A folded steel deck covers a vacuum pump on a machine's base plate. Its rear end is open and needs a wall that lets cooling air through. Heights are from the floor, sideways positions from the deck's centre line.

- Deck: 2 mm steel, 376 mm wide inside, its underside at 188 mm, with 2.5 mm radii inside its bends.
- Base plate: its top is at 30 mm. The deck is lifted off for service, wall included.
- Pump fan: 108 mm across, centred 105 mm to one side at 102 mm height, 3 mm behind the wall.
- A 6 mm cable leaves on the centre line at 60 mm height, in a grommet for a 12 mm hole.
- No finger may reach the fan.
- Hands touch the outside.
- 60 needed a year.

The wall should become part of the deck, so I cut it from the same 2 mm steel and weld it in. Its outline is 376 × 157 mm. That fills the deck's width and stops 1 mm above the base plate, so the deck sits on its own flanges. The two upper corners have a 3 mm radius to clear the bends.

In front of the fan lie nine slots, each 90 × 4 mm, at a pitch of 10 mm. They span heights from 67 to 151 mm and so cover most of the fan's face, with about 32 cm² open. They keep a finger from passing, but a soft fingertip can press in a little and the fan is only 3 mm behind. At 4 mm wide that is enough, as ISO 13857 then asks for 2 mm. Six slots 6 mm wide would be as open, but they need 10 mm of distance and would miss it by 7 mm. A like row lies on the other side of the centre line.

The cable's 12 mm hole sits between the two rows. Laser cutting makes every opening in one go; the slots' edges are then deburred, and the wall is powder coated with the deck.

The part in OpenSCAD (millimetres):

```openscad
// Deck end. Closes the deck's rear, with slots for the pump's air and a hole for the cable.
// It is drawn lying flat: y points up, with y = 0 at the wall's upper edge, 188 above the floor, and z = 0 is the outer face

$fn = 96;

BASE_Z = 15;
BASE_T = 15;
BASE_TOP = BASE_Z + BASE_T;
DECK_W = 380;
DECK_TOP = 190;
DECK_T = 2;
STOP_LEAD_Z = 60;
LEAD_HOLE = 12;
DECK_VENT_W = 4;  // keeps a fingertip off the fan, 3 behind the wall
DECK_VENT_PITCH = 10;
DECK_END_VENTS = [for (y = [-110, 110]) [for (k = [0:8]) [y, 69 + k * DECK_VENT_PITCH]]];  // two rows
DECK_INSIDE = DECK_TOP - DECK_T;
holes = [[[0, STOP_LEAD_Z], LEAD_HOLE]];
vents = [for (row = DECK_END_VENTS) for (at = row) [at, 90]];

width = DECK_W - 2 * DECK_T;
height = DECK_INSIDE - BASE_TOP;
corner_r = 3;

// Plate outline with its two upper corners rounded
module face() {
    hull() {
        for (side = [-1, 1])
            translate([side * (width / 2 - corner_r), -corner_r])
                circle(r = corner_r);
        translate([-width / 2, -(height - 1)])
            square([width, height - 1 - corner_r]);
    }
}

// Slot along x, centred, with its overall length
module slot(length, w) {
    hull()
        for (side = [-1, 1])
            translate([side * (length - w) / 2, 0])
                circle(d = w);
}

module wall() {
    linear_extrude(height = DECK_T)
        difference() {
            face();
            translate([0, -DECK_INSIDE]) {
                for (vent = vents)
                    translate(vent[0])
                        slot(vent[1], DECK_VENT_W);
                for (hole = holes)
                    translate(hole[0])
                        circle(d = hole[1]);
            }
        }
}

wall();
```
